The first joint of a robot arm is a round module, and this foot holds it on the lift. One per robot, 150 a year. The joint's face is the datum; lengths run back toward the lift.
- Module: 70 mm diameter, slid in from the front, reaching 73.4 back. Six M3 radial threads at 5.5, every 60° from 30°.
- A rubber band, 7 wide and 1 thick, must hide those screws and lie flush.
- Lift side: a 107 mm disc with a 69.85 mm spigot 2 mm high, and six M5 threads on a 94 mm circle, every 60° from 30°.
- A circuit board, 66 mm across, sits on the disc and reaches 3.2 above it. Leads between board and module need 6 mm.
- The module is plugged in from behind before the foot goes on.
- Load: 65 N m bending at the disc.

Module, board and leads add up to 73.4 + 6 + 3.2 = 82.6 mm, so the foot is 83 mm long. It is a plain tube with a flange, turned from 6061-T6 and painted. The bore is 70 mm right through: it seats the module in front, centres on the disc's spigot behind, and leaves the back open for plugging in.

The wall is 5 mm. Near the front a groove 7 mm wide and 1 mm deep takes the band, with six countersunk holes for the M3 screws in it. A 2 mm land keeps band and screws off the edge. The countersinks are 6.8 mm wide, cut with a tool that is straight-sided above its cone, so they stay within the groove with 0.1 mm to spare on each side. A plain cone, 7.1 mm wide at the groove's floor, would open to 9.1 mm at the tube's surface: it would bite 1 mm into the tube on both sides of the groove, halve the land there and leave notches that the 7 mm band does not hide.

The flange is 107 mm across and 8 mm thick. Its six M5 holes have counterbores 4.5 mm deep.

Bending is no problem: even the grooved tube, 78 over 70 mm, would see only 65,000 / 16,400 = 4 MPa. The hardest-loaded M5 screw gets 4 × 65,000 / (6 × 94) = 460 N.

The model, in CadQuery:

```python
"""Arm foot."""

import cadquery as cq

LEAD_IN, MOUTH = 0.3, 0.5  # chamfers on shafts and small bores; on large bores
ADAPTER_X = (-9, -1)
FOOT_D, FOOT_FLANGE, FOOT_CIRCLE, J1_X = 107, 8, 94, -92
SHELL, BAND_T, BAND_LAND = 5, 1, 2  # the land keeps the screws under a band off the link's edge
BORE_D, BAND_W = 70, 7
CLEARANCE = {3: 3.4, 5: 5.5}
COUNTERBORE = {5: 9.5}
SINK_D = 6.8  # for ISO 10642 M3 heads, 0.2 under the face

ARM_FOOT_L = ADAPTER_X[0] - J1_X
BORE_R = BORE_D / 2
R = BORE_R + SHELL
FOOT_R = FOOT_D / 2
GROOVE_R = R - BAND_T
BAND_Z = -BAND_LAND - BAND_W / 2


def arm_foot_profile():
    """Corners (radius, z) of the turned profile, with its chamfers."""
    z = -ARM_FOOT_L
    top = z + FOOT_FLANGE
    return [
        (BORE_R, -MOUTH), (BORE_R + MOUTH, 0),
        (R - LEAD_IN, 0), (R, -LEAD_IN),
        (R, top + 2), (R + 2, top),
        (FOOT_R - 1.5, top), (FOOT_R, top - 1.5),
        (FOOT_R, z + 0.5), (FOOT_R - 0.5, z),
        (BORE_R + 0.5, z), (BORE_R, z + 0.5),
    ]


def band_screw_hole():
    """Countersunk clearance hole along X, to be cut from the band's groove inwards."""
    hole_r, sink_r = CLEARANCE[3] / 2, SINK_D / 2
    sink_x = GROOVE_R - 0.2  # straight-sided down to 0.2 under the face, so that it stays within the band's groove
    return (
        cq.Workplane("XZ", origin=(0, 0, BAND_Z))
        .polyline([
            (BORE_R - 0.5, 0),
            (BORE_R - 0.5, hole_r),
            (sink_x - (sink_r - hole_r), hole_r),
            (sink_x, sink_r),
            (GROOVE_R + 0.6, sink_r),
            (GROOVE_R + 0.6, 0),
        ])
        .close()
        .revolve(360, (0, 0), (1, 0))
    )


foot = cq.Workplane("XZ").polyline(arm_foot_profile()).close().revolve(360, (0, 0), (0, 1))

groove = (
    cq.Workplane("XY", origin=(0, 0, -BAND_LAND - BAND_W))
    .circle(FOOT_R)
    .circle(GROOVE_R)
    .extrude(BAND_W)
)
foot = foot.cut(groove)

screw_hole = band_screw_hole()
for k in range(6):
    foot = foot.cut(screw_hole.rotate((0, 0, 0), (0, 0, 1), 30 + 60 * k))

foot = (
    foot.copyWorkplane(cq.Workplane("XY", origin=(0, 0, FOOT_FLANGE - ARM_FOOT_L)))
    .polarArray(FOOT_CIRCLE / 2, 30, 360, 6)
    .cboreHole(CLEARANCE[5], COUNTERBORE[5], 4.5)
)

result = foot
```
